- Turns a bronze nut on a standing Tr16x4 screw, to raise a robot's lift.
- Datum: the screw's axis at the underside of the lift's foot plate; z up.
- Driven by a gear of module 1.5 with 26 teeth, 10 wide, at z = -15 to -5, 39 mm away; ratio 1:1.
- Bearing 6805 (25 x 37 x 7) sits in the foot from z = 0 to 7. Its inner ring must be held both ways.
- Washers and screw heads hang to z = -3.8, from 17 mm out.
- Nut: body 22 x 18, with a 4 mm flange below and two M3 screws 29 apart.
- An 18 mm washer on the screw's end must be stopped by this part's top.
- Load: 800 N along the axis and 1.5 N m, twice that at peak; 390 rpm.
- Greased, indoors; 50 a year.

Equal speed at 39 mm centres fixes 26 teeth of module 1.5. I join gear, nut holder and bearing journal in one piece of C45, so the lift's load crosses no extra joint. It is turned, hobbed and blackened.

At peak the teeth take 3 N m / 19.5 mm = 154 N, about 30 MPa. The hub is 35 mm across, just under the tooth roots, so the hob runs out freely.

A 28.4 mm shoulder pushes on the bearing's inner ring only, and a circlip above the ring takes a pull. The teeth start 5 mm under the foot, 1.2 below the screw heads.

The nut's 22.05 mm bore is 19 deep and stops below the journal. Above it the bore is 17 mm. That clears the screw, leaves 4 mm of wall in the journal, and still stops the 18 mm washer. Two M3 threads hold the nut's flange.

The part in CadQuery (millimetres):

```python
"""Nut gear. Its axis is z; the underside of the lift's foot plate, the brief's z = 0, lies here at z = 538."""

import math
import cadquery as cq

THREAD_PITCH = {2.5: 0.45, 3: 0.5, 4: 0.7, 5: 0.8, 6: 1, 8: 1.25, 12: 1}  # M12 is fine, the others coarse
TAP_DRILL = {2.5: 2.05, 3: 2.5, 4: 3.3, 5: 4.2, 6: 5, 8: 6.8, 12: 11}
SEAT_FIT = 0.008
PILOT_PLAY = 0.05
MIDDLE_FOOT = 538
LIFT_MODULE, LIFT_TEETH, LIFT_FACE = 1.5, 26, 10
LEAD_D = 16
BACKLASH = 0.1


def polar(r, angle):
    return r * math.cos(math.radians(angle)), r * math.sin(math.radians(angle))


def spur_teeth(module, teeth):
    """Involute teeth of 20 degrees, the first on +x."""
    pitch = module * teeth / 2
    base, tip, root = pitch * math.cos(math.radians(20)), pitch + module, pitch - 1.25 * module

    def half(r):
        involute = lambda a: math.tan(a) - a
        return math.degrees((math.pi * module - 2 * BACKLASH) / (4 * pitch) + involute(math.radians(20)) - involute(math.acos(min(base / r, 1))))

    radii = (root, max(base, root + 0.3 * module), pitch, pitch + module / 2, tip)
    flanks = [(r, -half(r)) for r in radii] + [(r, half(r)) for r in reversed(radii)]
    return [polar(r, 360 * k / teeth + a) for k in range(teeth) for r, a in flanks]


NUT_GEAR_TOP = MIDDLE_FOOT + 10.5
LIFT_GEAR_Z, LIFT_HUB, NUT_D, NUT_L, NUT_BOLTS = MIDDLE_FOOT - 5 - LIFT_FACE, 9, 22, 18, 29
CLIPS = {25: (23.9, 1.2, 3, 4.4, 2), 10: (9.6, 1, 1.8, 3.3, 1.5)}  # by shaft: groove, thickness, width, lug, eye

foot, top, seat = LIFT_GEAR_Z - LIFT_HUB, LIFT_GEAR_Z + LIFT_FACE, (25 + SEAT_FIT) / 2  # bearing 6805


def disc(d, z, height):
    return cq.Workplane("XY", origin=(0, 0, z)).circle(d / 2).extrude(height)


def bolt_holes(d, depth):
    return (
        cq.Workplane("XY", origin=(0, 0, foot))
        .pushPoints([(-NUT_BOLTS / 2, 0), (NUT_BOLTS / 2, 0)])
        .circle(d / 2)
        .extrude(depth)
    )


teeth = cq.Workplane("XY", origin=(0, 0, LIFT_GEAR_Z)).polyline(spur_teeth(LIFT_MODULE, LIFT_TEETH)).close().extrude(LIFT_FACE)
hub = disc(35, foot, top - foot).faces("<Z").edges().chamfer(0.5)
shoulder = disc(28.4, top, MIDDLE_FOOT - top)
journal = disc(2 * seat, MIDDLE_FOOT, NUT_GEAR_TOP - MIDDLE_FOOT).faces(">Z").edges().chamfer(0.4)

# From the bearing's face up
groove, t = CLIPS[25][:2]
clip_groove = cq.Workplane("XY", origin=(0, 0, MIDDLE_FOOT + 7)).circle(26 / 2).circle(groove / 2).extrude(t + 0.1)

gear = (
    teeth.union(hub)
    .union(shoulder)
    .union(journal)
    .cut(clip_groove)
    .cut(disc(NUT_D + PILOT_PLAY, foot, NUT_L + 1))
    .cut(bolt_holes(3, 7))
    .cut(bolt_holes(TAP_DRILL[3], 7 + 2 * THREAD_PITCH[3]))
    .cut(disc(LEAD_D + 1, foot, NUT_GEAR_TOP - foot))
)

result = gear
```
